The battery of a small quadcopter slides forward into its bay and must click home by itself, then let go under one thumb. Design the catch that rides on the battery; 100,000 a year. Positions in mm: x left, y rearward from the rotor centre, z up from the floor.

- Battery lid: flat top at z 20.6, in PC-ABS V0, for ultrasonic welding. Two pegs, 1.6 across and 2.2 high, at (±3, -4).
- Fixed lip on the canopy: 8 wide, front face y 19.55, lower edge z 24.5. The catch must hold behind it against a 10 N pull.
- Behind the lip the canopy is open from y 21, at least 17 wide, for the thumb.
- A pull loop on the lid begins at y 29.4.
- Thumb force: about 6 N.
- Pressing too hard must not break it.

One sprung leaf does both jobs. It is welded to the lid from y -10 to -1, on three small ridges and located by the pegs, then steps up and runs free to y 28.8, where its end is the thumb pad. The same PC-ABS V0 as the lid makes a sound weld.

The barb rises 0.8 mm past the lip's edge. Its long ramp pushes the leaf down as the battery goes in; its square rear face then stands 0.4 mm in front of the lip.

The leaf is 2.3 mm thick at the root and thins to 1.2 mm at the pad, which spreads the bending. Drawing the barb down 0.8 mm, which frees it, strains the root by at most about 1.5 x 2.3 x 0.8 / 20.15² = 0.7 %. The pad meets the lid after 2.2 mm, so a heavy thumb cannot overbend it. A raised chevron gives grip. Moulding forms it all in one piece.

The part in build123d (millimetres):

```python
"""Battery latch."""

from build123d import *

NOTCH_Y = 21
LIP_HALF = 4
CASE_Z = 10.3
CASE_TOP = 20.6
WELD_RIDGE_W, WELD_RIDGE_H = 0.5, 0.3  # energy directors, which melt away in the weld
LATCH_HALF, LATCH_END, LATCH_T, LATCH_Z = 5.5, 28.8, 1.2, 24.0
LATCH_FRONT, LATCH_ROOT, LATCH_KNEE, LATCH_ROOT_T, LATCH_PEGS = -10, -1, 5, 2.3, [(-3, -4), (3, -4)]
CATCH_Y = 19.15
CATCH_Z = 25.3
LOOP_HALF = 4.9


def level(z):
    return Plane.XY.offset(z)


def anticlockwise(points):
    area = sum(a[0] * b[1] - a[1] * b[0] for a, b in zip(points, [*points[1:], points[0]]))
    return points if area > 0 else points[::-1]


def outline(points, plane=Plane.XY):
    with BuildSketch(plane) as sketch:
        Polygon(*anticlockwise(points), align=None)
    return sketch.sketch


def both_sides(points):
    return points + [(-x, y) for x, y in reversed(points) if x]


def latch_weld_ridges():
    """They stand under the latch's root as moulded, before and behind the pegs."""
    with BuildPart() as ridges:
        with BuildSketch(level(CASE_TOP)):
            with Locations(*[(0, y) for y in (LATCH_FRONT + 1, (LATCH_FRONT + LATCH_ROOT) / 2 - 0.5, LATCH_ROOT - 1)]):
                Rectangle(2 * LATCH_HALF - 2, WELD_RIDGE_W)
        extrude(amount=WELD_RIDGE_H, dir=(0, 0, -1), taper=30)
    return ridges.part


top = [(LATCH_FRONT, CASE_TOP + LATCH_ROOT_T), (LATCH_ROOT, CASE_TOP + LATCH_ROOT_T), (LATCH_KNEE, LATCH_Z), (LATCH_END, LATCH_Z)]
under = [(LATCH_FRONT, CASE_TOP), (LATCH_ROOT, CASE_TOP), (LATCH_KNEE, LATCH_Z - LATCH_ROOT_T), (LATCH_END, LATCH_Z - LATCH_T)]
with BuildPart() as latch:
    # Tapered leaf, whose end is the thumb pad and stops on the lid
    extrude(outline(top + under[::-1], Plane.YZ), LATCH_HALF + 1, both=True)
    with BuildSketch(level(CASE_Z)):
        Polygon(*both_sides([(LATCH_HALF, LATCH_FRONT - 1), (LATCH_HALF, LATCH_END - 1.5), (LOOP_HALF + 0.1, LATCH_END)]), align=None)
        with Locations(*LATCH_PEGS):
            Circle(0.9, mode=Mode.SUBTRACT)
    extrude(amount=20, mode=Mode.INTERSECT)
    # Crescent before the chevron
    with BuildSketch(level(LATCH_Z)):
        with Locations((0, NOTCH_Y + 0.9)):
            Rectangle(5.4, 1.6)
        with Locations((0, NOTCH_Y + 6.4)):
            Circle(5.4, mode=Mode.SUBTRACT)
    extrude(amount=0.2)
    # Chevron on the pad
    with BuildSketch(level(LATCH_Z)):
        with BuildLine():
            Spline((-2.7, 27.3), (-1.5, 24.7), (0, 23.6), (1.5, 24.7), (2.7, 27.3))
            Spline((-1.9, 27.3), (-1.0, 25.3), (0, 24.5), (1.0, 25.3), (1.9, 27.3))
            Line((-2.7, 27.3), (-1.9, 27.3))
            Line((2.7, 27.3), (1.9, 27.3))
        make_face()
    extrude(amount=0.5, taper=20)
    # Barb with a shallow lead-in
    extrude(outline([(CATCH_Y - 4, LATCH_Z), (CATCH_Y, LATCH_Z), (CATCH_Y, CATCH_Z), (CATCH_Y - 0.5, CATCH_Z)], Plane.YZ), LIP_HALF - 1, both=True)
    add(latch_weld_ridges())

result = latch.part
```
